- Fills the height between the varistor discs and the top clamp in a surge arrester; passes spring force and current.
- Lower face: an aluminium contact plate with a central spigot, 39 across and 8 high.
- Upper face: a steel washer, 72 outside and 25 inside, 54.0 above the plate. A hexagon head, 32 across flats, hangs 10 down from it.
- Between spigot and head lies a bag of silica gel, 39 across, which must dry the gas outside as well.
- Axial force 530 to 890 N. Current 10 kA for 0.2 s.
- The porcelain bore round it is 114; gas from a fault flows past.
- Needed: 2,000 a year.

A tube does everything asked: it goes round the spigot and the bolt head, and it stores the silica gel. With 40 inside, the spigot has 0.5 mm of play per side and centres it, while the head's 37 mm corners pass.

Stock tube of 6061-T6, 50 × 5, gives 707 mm² of metal. At 890 N that is 1.3 MPa, and the current has far more section than it needs. Aluminium keeps it light. At 50 across it also leaves 32 mm to the bore all round for gas.

It is sawn and then faced at both ends to 54.0, because both faces are electrical contacts and must be square. One 8 mm drill goes through both walls at mid-height, so the gas outside can reach the silica gel.

The model, in build123d:

```python
"""Spacer."""

from build123d import *

UP = (Align.CENTER, Align.CENTER, Align.MIN)
HEAD_H = 7.5
WASHER_T = 3
CEILING_Z = 190
CUP_T = 3
PLATE_T = 5
PAN_H = 26
GASKET_SET = 3
CUSHION_T = 1
STUD_WASHER_T = 5
DISH_H = 3.4
DISC_H = 20
DISCS = 2
CONTACT_T = 6
SPACER_D, SPACER_WALL, BREATHER_D = 50, 5, 8
SPRING_L = 50
STRAP_T = 0.8
SUPPORT_H = 18
SUPPORT_T = 3
FOOT_Z = HEAD_H + WASHER_T
PAN_Z = FOOT_Z + PLATE_T
CUP_Z = PAN_Z + PAN_H
SUPPORT_Z = CUP_Z + CUP_T
HOUSING_Z = SUPPORT_Z + GASKET_SET
STRAP_Z = SUPPORT_Z + SUPPORT_H + SUPPORT_T
CONTACT_Z = STRAP_Z + SPRING_L + 2 * STRAP_T
DISC_Z = CONTACT_Z + CONTACT_T
SPACER_Z = DISC_Z + DISCS * DISC_H + CONTACT_T
CUSHION_Z = HOUSING_Z + CEILING_Z - CUSHION_T
STUD_Z = CUSHION_Z - 2 * STUD_WASHER_T - DISH_H
SPACER_L = STUD_Z - SPACER_Z

with BuildPart() as spacer:
    Cylinder(SPACER_D / 2, SPACER_L, align=UP)
    Hole(SPACER_D / 2 - SPACER_WALL)
    with Locations((0, 0, SPACER_L / 2)):
        Cylinder(BREATHER_D / 2, 2 * SPACER_D, rotation=(0, 90, 0), mode=Mode.SUBTRACT)

result = spacer.part
```
